Fourteen hinge pins in a pallet truck's lift slide in by hand. Each needs something small that stops it from creeping out or turning, and that a fitter can remove with one key.

- Pins are 25 or 30 mm in diameter. Near one end each has a flat-bottomed slot across its side, 5 mm wide and 3 mm deep, level with the face of the lug.
- The lug has an M6 thread, 22 mm from the axis of a 25 mm pin and 24.5 mm from that of a 30 mm pin.
- Pins are loaded across their axis and grip in their lugs, so allow 500 N along the axis for knocks.
- One design must serve both diameters.
- Floor dust. 4,200 a year.

A flat plate that slides into the slot does both jobs: its faces hold the pin endways, and its straight edge against the slot's flat keeps it from turning.

I cut it by laser from 4 mm S235 and zinc plate it. It enters the 5 mm slot with 1 mm to spare, so paint on the lug doesn't matter.

The edge lies 12.3 mm from the screw. On a 25 mm pin that is 9.7 mm from the axis, 0.2 mm off the slot's floor. On a 30 mm pin the thread is 2.5 mm further out and so is the slot's floor, so the same plate fits.

It is 24 mm wide, more than the slot's flat is long. A knock of 500 N bends it at the 6.6 mm hole: about 500 x 11 = 5.5 N m on 17.4 x 4²/6 = 46 mm³, or 119 MPa, half of yield. One screw is enough, because the slot stops the plate from swinging.

The model, in CadQuery:

```python
"""Pin keeper. The origin is the axis of a 25 mm pin; that of a 30 mm pin lies 2.5 mm further from the hole."""

import cadquery as cq

PIN_D = 25
KEEPER_SLOT = (5, 3)
KEEPER_T = 4
KEEPER_W = 24
KEEPER_R = 22

x0 = PIN_D / 2 - KEEPER_SLOT[1] + 0.2
x1 = KEEPER_R + 8

result = (
    cq.Workplane("XY", origin=(x0, 0, 0))
    .box(x1 - x0, KEEPER_W, KEEPER_T, centered=(False, True, False))
    .edges("|Z")
    .fillet(2)
    .faces(">Z")
    .workplane(origin=(KEEPER_R, 0, 0))
    .hole(6.6)
)
```
